- Connects a vacuum cleaner's hose to the dust shoe of a router. It comes off by hand, without tools.
- Datum: the spout's axis at its underside; z up.
- Hose: its end plugs into a 46 mm bore from above.
- Plate below: its face is 2 mm under the spout, with a foam seal between. A spigot 45.6 mm across reaches up to z = 6.
- Four magnets, 6 × 3 mm, 28 mm from the axis at 45°, meet those of the plate in the middle of the 2 mm gap.
- Behind it the spindle's case, 52 mm across, moves up and down with its nearest face 34 mm from the axis. From z = 8 upward a clamp passes at 28 mm.
- The hose pulls sideways as the machine moves.
- Quantity: 1 a year.

This is a plain tube on a flange, printed standing in PETG without supports.

The 46 mm bore runs straight through. The plate's spigot fills its lowest 6 mm and takes the side pull. The hose has the other 35 mm of the 41 mm height.

The spindle limits the outside. The wall is 3 mm, so the tube is 52 mm across and passes the clamp with 2 mm to spare. The flange has to hold the magnets, which reach out to 31 mm. At 66 mm across it ends at 33 mm, 1 mm short of the spindle's case. It is only 3 mm thick at the rim, and where the clamp passes, the curve into the tube adds less than 0.2 mm.

The magnets' seats are 6.2 mm wide and 2 mm deep. The magnets stand 1 mm proud, half the gap, and at least 1 mm of plastic closes each seat above.

The part in CadQuery (millimetres):

```python
"""Dust spout."""

import math
import cadquery as cq

MAGNET_H = 3
MAGNET_SEAT = 6.2
SPOUT_D = 52
SPOUT_BORE = 46
SPOUT_FLANGE = 66
SPOUT_H = 41
SPOUT_MAGNETS = 56
GASKET_GAP = 2
SPOUT_MAGNET_AT = [(SPOUT_MAGNETS / 2 * math.cos(math.radians(a)), SPOUT_MAGNETS / 2 * math.sin(math.radians(a))) for a in range(45, 360, 90)]

bore, tube, flange = SPOUT_BORE / 2, SPOUT_D / 2, SPOUT_FLANGE / 2
spout = (
    cq.Workplane("XZ")
    .polyline([(bore, 0), (flange, 0), (flange, 3), (tube, 4), (tube, SPOUT_H - 1), (tube - 1, SPOUT_H), (bore, SPOUT_H)])
    .close()
    .revolve(360, (0, 0, 0), (0, 1, 0))
    .edges(cq.selectors.NearestToPointSelector((0, 0, 4)))
    .fillet(6)
)
magnets = (
    cq.Workplane("XY")
    .pushPoints(SPOUT_MAGNET_AT)
    .circle(MAGNET_SEAT / 2)
    .extrude(MAGNET_H - GASKET_GAP / 2)
)

result = spout.cut(magnets)
```
